Three motor leads are screwed to live terminals on the lid of a drone's controller box, right beside the spinning motor. They need a cover against rain and fingers.

Measured from the motor's axis and the lid's top:
- The terminals lie 73 mm from the axis, 10 mm apart. Their screw heads reach 4.2 mm high and the lugs' barrels 6.6 mm.
- The leads, 4.5 mm thick, leave toward the motor, 3.5 mm above the lid.
- The motor's can turns at 52 mm radius, from 7 mm height upward. The lid ends 83 mm from the axis.
- M3 threads wait in the lid at 66 mm, 21.5 mm to either side.
- A silicone mat, 1 mm thick, lies underneath and wants 0.2 mm of squeeze. A block on it, moulded round the leads, closes the exit.
- Supply is 44.4 V, so the cover must not feed a flame.

Quantity: 1,200 a year.

A cover over live lugs has to insulate, so metal is out. Flame-retardant polycarbonate, injection moulded with a 1.6 mm wall, is tough and pays for a small mould at 1,200 a year.

The hood is a wedge, 35 mm wide. It rises from 4 mm at the rear to 10 mm over the barrels, and so follows what lies beneath. It starts 82 mm from the axis and ends at 53. That leaves only 1 mm to the turning can, the price of covering the leads as far as possible; the gap must be checked at assembly.

The end toward the motor is open, so that the hood drops over leads already screwed down and closes on the silicone block.

Two ears take the M3 screws. Their feet stand on the lid and reach 0.8 mm below the hood's rim, so they, and not the screws' torque, set the mat's squeeze. Sides and ears have 1° of draft, and the outer edges are rounded to 2.6 mm.

The model, in FreeCAD:

```python
"""Lead hood. The motor's axis is at x = 0, with the terminals toward -x; the lid's top is at z = 45 (MOTOR_Z)."""

import math
import FreeCAD as App
import Part
from FreeCAD import Vector

CLEAR = {3: 3.4, 4: 4.5, 5: 5.5, 6: 6.6}  # clearance holes
SLIP = 0.1  # margin above the rim, for picking the edges to round
MOTOR_Z = 45
GASKET_FITTED = 0.8
HOOD_FROM, HOOD_RIDGE, HOOD_TO, HOOD_W, HOOD_NOSE, HOOD_Z, HOOD_WALL, HOOD_EDGE = -82, -62, -53, 35, 49, 55, 1.6, 2.6
HOOD_SCREWS, HOOD_EAR = [(-66, side * 21.5) for side in (-1, 1)], (7, 3)
DRAFT = 1


def prism(points, along):
    return Part.Face(Part.makePolygon(points + points[:1])).extrude(along)


HOOD_RIM = MOTOR_Z + GASKET_FITTED
HOOD_SLOPE = (HOOD_Z - HOOD_NOSE) / (HOOD_RIDGE - HOOD_FROM)
LEAN = math.tan(math.radians(DRAFT))  # how far a drafted wall leans in per mm of height


def hood_body(wall=0):
    """The wedge over the phase leads; with a wall, the room in it, which is open toward the motor."""
    start, end, top = HOOD_FROM + wall, HOOD_TO + 2 * wall, HOOD_Z - wall
    nose = HOOD_NOSE - wall * math.hypot(1, HOOD_SLOPE)
    # height above the rim at which the leaning front wall meets the slope
    front = (nose - HOOD_RIM + HOOD_SLOPE * wall) / (1 - HOOD_SLOPE * LEAN)
    side = prism([Vector(x, -HOOD_W, z) for x, z in [
        (start, HOOD_RIM),
        (end, HOOD_RIM),
        (end - LEAN * (top - HOOD_RIM), top),
        (HOOD_FROM + (top - nose) / HOOD_SLOPE, top),
        (start + LEAN * front, HOOD_RIM + front),
    ]], Vector(0, 2 * HOOD_W, 0))

    half, high = HOOD_W / 2 - wall, HOOD_Z - MOTOR_Z
    across = prism([Vector(2 * HOOD_FROM, y, z) for y, z in [
        (-half, HOOD_RIM),
        (half, HOOD_RIM),
        (half - LEAN * high, HOOD_RIM + high),
        (-half + LEAN * high, HOOD_RIM + high),
    ]], Vector(-2 * HOOD_FROM, 0, 0))

    body = side.common(across).Solids[0]
    edges = [e for e in body.Edges if e.CenterOfMass.z > HOOD_RIM + SLIP and e.CenterOfMass.x < end - 1]
    return body.makeFillet(HOOD_EDGE - wall, edges)


def hood_ears():
    wide, high = HOOD_EAR
    x, y = HOOD_SCREWS[1]
    height = MOTOR_Z + high - HOOD_RIM
    low, up = wide / 2, wide / 2 - LEAN * height
    middle = prism([
        Vector(x - low, -y, HOOD_RIM),
        Vector(x + low, -y, HOOD_RIM),
        Vector(x + up, -y, HOOD_RIM + height),
        Vector(x - up, -y, HOOD_RIM + height),
    ], Vector(0, 2 * y, 0))
    tip = Part.makeCone(low, up, height, Vector(x, y, HOOD_RIM), Vector(0, 0, 1), 180)
    ears = middle.multiFuse([tip, tip.mirror(Vector(0, 0, 0), Vector(0, 1, 0))]).removeSplitter()

    # these feet set the seal's squeeze
    feet = [Part.makeCylinder(wide / 2, GASKET_FITTED, Vector(x, y, MOTOR_Z)) for x, y in HOOD_SCREWS]
    ears = ears.multiFuse(feet).removeSplitter()
    for x, y in HOOD_SCREWS:
        ears = ears.cut(Part.makeCylinder(CLEAR[3] / 2, high + 2, Vector(x, y, MOTOR_Z - 1)))
    return ears


body, ears, room = hood_body(), hood_ears(), hood_body(HOOD_WALL)
hood = body.fuse(ears).removeSplitter().cut(room).removeSplitter()

result = hood
Part.show(result)
```
